Left half of a robot's battery dock; a mirrored half closes it. x is from the centre plane.

- Rail plane: drops 12° toward the nose, passing 21.5 mm above the deck at y = 30. Distances s run up it from there.
- Pack, 0.45 kg: tongue 44 mm wide and 11 deep below the plane; rails 51 wide, filling its lowest 6 mm. Its nose stops at s = 20.
- Latch: 20 mm wide, hooks 3.3 mm below the tongue, rear face at s = 61.8.
- Contact carrier, trapped between the halves: 40 mm wide, 46 over its 3 mm foot, s = 6 to 20; a 36 mm wide cup below reaches s = 31. It needs 0.3 mm of float.
- M4 screws from below at x = 28, y = 44 and 98; the seat is 3 mm above the deck.
- Antenna gland at x = 47, y = 66, 15 mm across flats.
- Landing shocks of 22 N; mud.
- 150 a year.

Rails, latch well and carrier pocket all open toward the centre plane, so a mould drawn sideways would need a slide only for the two screw holes. At 150 a year I still print the half in PA12 powder, which saves a mould for each half. Splitting the dock on its centre plane lets the carrier go in from the side.

The channel clears the pack by 0.3 mm. A lip 4.1 mm thick and 31 mm long reaches 3.2 mm over the rail. Its edge thins to 1.7 mm at two notches, and to 0.8 where the second runs out in the taper; the full lip behind them is still far more than 22 N needs. A further 7 mm taper away, and the mouth flares by up to 2.8 mm a side before the sloping rear face ends it, so the pack finds its way in the dark.

The latch drops into a well whose rear wall stands 0.5 mm behind the hook. A drain along the seam empties it.

Outside the rail groove 8.2 mm of nylon remains, and 5.7 at the waist cut for the gland. Two 5 mm holes, 7 deep, take heat-set M4 inserts.

CAD program (CadQuery, mm):

```python
"""Left dock half."""

import math
import cadquery as cq

INSERT_D = {4: 5}
DOCK_SLOPE, RAIL_Y, RAIL_Z = 12, 30, 21.5
DOCK_W, DOCK_FRONT, DOCK_REAR, DOCK_PEAK = 68, 24, 119, 88
BASE_REAR = 122
BASE_T = 3
DOCK_SCREWS = [(x, y) for x in (-28, 28) for y in (44, 98)]
WELL_W, WELL_FRONT, SCALLOP_R, SCALLOP_H, DOCK_PAD, DOCK_PAD_AT = 40, 23, 15.5, 22, (40, 14), 9
DOCK_BLEND, SKIRT, SKIRT_Y, TERRACES = 1.5, 4, (74, 96), [(99, 25), (102, 22.5), (106, 22), (107.5, 20), (112, 19.5)]
LIP_STEP = 5
LIP_STEP_DEPTH = 0.6
LIP_NOTCHES = [(36, 44), (48, 54)]
LIP_NOTCH = (1.5, 3)
MOUTH_W = 59
MOUTH_FLARE = 16
LIP_LEAD = 7
LIP_RISE = 2
WEEP = 1.5
POT_W = 36
TONGUE_W, TONGUE_H, RAIL_W, RAIL_T, TONGUE_NOSE, SLIDE_PLAY = 44, 11, 51, 6, 20, 0.3
BLOCK_W = 40
BLOCK_FRONT = 6
BLOCK_FOOT = 3
BLOCK_WING = 3
CATCH_AT = 62
PACK_NOSE = 93
ANTENNA_AT = (47, 66)
RAILS = cq.Plane.XY(origin=(0, RAIL_Y, RAIL_Z)).rotated((DOCK_SLOPE, 0, 0))


def slab(xs, ys, zs, plane="XY"):
    """A box between two values on each axis."""
    size = [abs(b - a) for a, b in (xs, ys, zs)]
    return cq.Workplane(plane).workplane(offset=min(zs)).moveTo(min(xs), min(ys)).box(*size, centered=False)


def top(y):
    return (y, RAIL_Z + (y - RAIL_Y) * math.tan(math.radians(DOCK_SLOPE)))


half, floor = DOCK_W / 2, -TONGUE_H - SLIDE_PLAY
tongue, groove, lip_z, lip_end = TONGUE_W / 2 + SLIDE_PLAY, RAIL_W / 2 + SLIDE_PLAY, RAIL_T - TONGUE_H + SLIDE_PLAY, CATCH_AT - 4
heel = cq.Vector(0, DOCK_REAR, BASE_T + 3)
up_rear = (cq.Vector(0, *top(DOCK_PEAK + 10)) - heel).normalized()

plan = (
    cq.Workplane("XY")
    .polyline([(0, DOCK_FRONT), (half - 13, DOCK_FRONT), (half, DOCK_FRONT + 12), (half, DOCK_REAR - 9), (half - 12, DOCK_REAR), (0, DOCK_REAR)])
    .close()
    .extrude(2 * RAIL_Z)
    .edges("|Z")
    .filter(lambda e: e.Center().x > 1)
    .fillet(6)
)
dock = (
    cq.Workplane("YZ")
    .polyline([(DOCK_FRONT, BASE_T), (DOCK_REAR, BASE_T), (DOCK_REAR, BASE_T + 3), top(DOCK_PEAK + 10), top(DOCK_FRONT)])
    .close()
    .extrude(half)
    .edges("|X").edges(">Z").fillet(14)
    .edges("|X").edges("<Y").edges(">Z").chamfer(3)
    .intersect(plan)
)
# the rim around the outer sides
dock = (
    dock.edges("not (|X or |Z)")
    .filter(lambda e: e.Center().x > 1 and e.Center().z > BASE_T + 1)
    .fillet(DOCK_BLEND)
)

# the skirt behind the gland
dock = dock.union(
    cq.Workplane("XZ")
    .workplane(offset=-SKIRT_Y[0])
    .polyline([(half, BASE_T), (half + SKIRT, BASE_T), (half, BASE_T + SKIRT)])
    .close()
    .extrude(SKIRT_Y[0] - SKIRT_Y[1])
)

# grip ribs
for y, low, high in ((41, 8, 20), (46, 8, 21), (51, 8, 22), (84, 7, 28), (93, 6, 27), (102, 6, 17)):
    dock = dock.union(
        cq.Workplane("YZ")
        .workplane(offset=half)
        .pushPoints([(y, (low + high) / 2)])
        .slot2D(high - low, 1.8, 90)
        .extrude(0.8)
    )

# bevelled pad for the label
dock = dock.union(
    cq.Workplane(cq.Plane(heel + up_rear * DOCK_PAD_AT, (1, 0, 0), (0, up_rear.z, -up_rear.y)))
    .rect(*DOCK_PAD)
    .extrude(1, taper=45)
)

# the rear face steps down from the mouth
dock = dock.cut(
    cq.Workplane("YZ")
    .polyline([*TERRACES, (TERRACES[-1][0], 2 * RAIL_Z), (TERRACES[0][0], 2 * RAIL_Z)])
    .close()
    .extrude(TONGUE_W / 2)
)

# the waist beside the gland
dock = dock.cut(cq.Workplane("XY").moveTo(*ANTENNA_AT).circle(SCALLOP_R).extrude(SCALLOP_H))

dock = dock.cut(slab((-half, 0.3), (DOCK_FRONT, BASE_REAR), (BASE_T, 2 * RAIL_Z)))  # the seam between the halves
dock = dock.cut(slab((0, WEEP), (DOCK_FRONT, RAIL_Y + 2 * WELL_FRONT), (BASE_T, BASE_T + WEEP)))  # drains the well and the contacts

# the channel for the pack's tongue, with tapered lips and a flared mouth
dock = dock.cut(
    cq.Workplane(RAILS)
    .workplane(offset=floor)
    .polyline([(0, TONGUE_NOSE), (tongue, TONGUE_NOSE), (tongue, lip_end - LIP_LEAD), (groove, lip_end), (groove, CATCH_AT),
               (MOUTH_W / 2, CATCH_AT + MOUTH_FLARE), (MOUTH_W / 2, PACK_NOSE), (0, PACK_NOSE)])
    .close()
    .extrude(1 - floor)
)

# the groove for the pack's rail opens upward at its end
dock = dock.cut(
    cq.Workplane(cq.Plane(RAILS.origin, RAILS.yDir, RAILS.xDir))
    .polyline([(TONGUE_NOSE, floor), (lip_end, floor), (lip_end, lip_z + LIP_RISE), (lip_end - LIP_LEAD, lip_z), (TONGUE_NOSE, lip_z)])
    .close()
    .extrude(groove)
)

# the step along the lip, and its notches
dock = dock.cut(slab((0, tongue + LIP_STEP), (TONGUE_NOSE - 2, lip_end), (-LIP_STEP_DEPTH, 1), RAILS))
for notch in LIP_NOTCHES:
    dock = dock.cut(slab((0, tongue + LIP_NOTCH[0]), notch, (-LIP_NOTCH[1], 1), RAILS))

# the well; the latch drops in just in front of its rear wall
dock = dock.cut(slab((0, WELL_W / 2), (WELL_FRONT, CATCH_AT + SLIDE_PLAY), (-2 * RAIL_Z, floor), RAILS))

# the contact block floats, and follows the pack
dock = dock.cut(slab((0, BLOCK_W / 2 + SLIDE_PLAY), (BLOCK_FRONT - SLIDE_PLAY, TONGUE_NOSE), (floor, 1), RAILS))
dock = dock.cut(
    slab((0, BLOCK_W / 2 + BLOCK_WING + SLIDE_PLAY), (BLOCK_FRONT - SLIDE_PLAY, TONGUE_NOSE + SLIDE_PLAY), (floor - BLOCK_FOOT, floor + SLIDE_PLAY), RAILS)
)

# room for the block's cup
dock = dock.cut(slab((0, POT_W / 2 + 2 * SLIDE_PLAY), (BLOCK_FRONT - SLIDE_PLAY, WELL_FRONT), (-2 * RAIL_Z, floor), RAILS))

# for a heat-set insert
dock = dock.cut(
    cq.Workplane("XY")
    .workplane(offset=BASE_T)
    .pushPoints([(x, y) for x, y in DOCK_SCREWS if x > 0])
    .circle(INSERT_D[4] / 2)
    .extrude(7)
)

result = dock
```
